Two lead batteries on a site machine stand in an open-topped steel box that needs a removable lid. The box measures 198 x 556 mm outside, and its rim is level all round. In the middle of each long wall, 10 mm below the rim, is an M6 nut for a hand-turned screw. Nothing inside rises above the rim. The lid has to shed rain and dust, survive being dropped on a concrete floor, and come off without tools for battery service. It carries no load beyond a hand leaning on it. 150 lids are needed each year.

A flat plate would let rain run in under its edge, so the lid is a shallow tray turned upside down. It is laser cut from 2 mm DC01, which folds well, and all four rims are bent down to a height of 20 mm. They stiffen the sheet and overlap the box by about 17 mm.

Inside, the tray is 199 x 557 mm, which leaves 0.5 mm of play on every side for paint and folding error. It rests on the box by the inside of its bends. The bends cannot run round the corners. Left open, each corner would have a 4 x 4 mm opening in the top, where rain and dust land on the box's rim and can get in through the 0.7 mm gap under the sheet. So each rim runs on 2 mm past its bend at both ends, until it meets the next, and the four corners are welded shut from outside. They are ground to the 4 mm radius of the bends, which leaves about 1.2 mm of metal at the thinnest. A copper block backs the weld and keeps it flush inside, because the box's square corner comes within 0.7 mm of the seam.

A 7 mm hole in the middle of each long rim, 12.7 mm below the top, meets the M6 nut with 1 mm of play. The rims' free edges are broken by 0.3 mm, because hands grip them. Powder coat covers the whole lid.

CAD program (OpenSCAD, mm):

```openscad
// Battery lid. Drawn as it is folded: top face on z = 0, rims upward.

$fn = 96;
eps = 0.01;

SHEET = 2;  // covers and boxes
SHEET_R = 2;
EDGE_BREAK = 0.3;  // on cut edges that a hand meets; those that the tumbler or the mill breaks are drawn square
SIDE_TOP = 199;
PLATE = 8;
DECK_Z = SIDE_TOP + PLATE;
BOX_BACK = -368;
BOX_FRONT = -170;
BOX_Y = 278;
BOX_LOW = DECK_Z + 40;
BOX_H = 199;
BOX_W = BOX_FRONT - BOX_BACK;
LID_H = 20;
LID_PLAY = 0.5;
KNOB_DOWN = 10;

LID_W = BOX_W + 2 * (LID_PLAY + SHEET);
LID_L = 2 * (BOX_Y + LID_PLAY + SHEET);
LID_TOP = BOX_LOW + BOX_H + 0.7 + SHEET;  // it lies on the box by the inside of its bends
LID_KNOB = LID_TOP - (BOX_LOW + BOX_H - KNOB_DOWN);

bend = SHEET_R + SHEET;
inside_w = LID_W - 2 * SHEET;
inside_l = LID_L - 2 * SHEET;

// Section between two rims, rounded at the bends
module inside_section(width) {
    hull() {
        for (side = [-1, 1])
            translate([side * (width / 2 - SHEET_R), SHEET_R])
                circle(SHEET_R);
        translate([-width / 2, SHEET_R])
            square([width, LID_H - SHEET_R]);
    }
}

// Square where the rims meet, to clear the box's corners
module inside() {
    intersection() {
        rotate([90, 0, 0])
            linear_extrude(LID_L, center = true)
                inside_section(inside_w);
        rotate([90, 0, 90])
            linear_extrude(LID_W, center = true)
                inside_section(inside_l);
    }
}

// Widens the mouth of the inside at the rims' top edge
module inside_edge_break() {
    h = EDGE_BREAK + eps;
    translate([0, 0, LID_H - EDGE_BREAK])
        linear_extrude(h, scale = [1 + 2 * h / inside_w, 1 + 2 * h / inside_l])
            square([inside_w, inside_l], center = true);
}

// One outer corner, with the bend below and the broken edge on top
module corner() {
    steps = $fn / 4;
    rotate_extrude()
        polygon(concat(
            [for (i = [0 : steps])
                let (a = 90 * i / steps)
                [bend * sin(a), bend * (1 - cos(a))]],
            [[bend, LID_H - EDGE_BREAK],
             [bend - EDGE_BREAK, LID_H],
             [0, LID_H]]
        ));
}

module lid() {
    difference() {
        // the bends, and the corners, which are welded shut and ground to the same radius
        hull()
            for (x = [-1, 1], y = [-1, 1])
                translate([x * (LID_W / 2 - bend), y * (LID_L / 2 - bend), 0])
                    corner();
        translate([0, 0, SHEET])
            inside();
        inside_edge_break();
        translate([0, 0, LID_KNOB])
            rotate([0, 90, 0])
                cylinder(d = 7, h = LID_W + 2 * eps, center = true);
    }
}

lid();
```
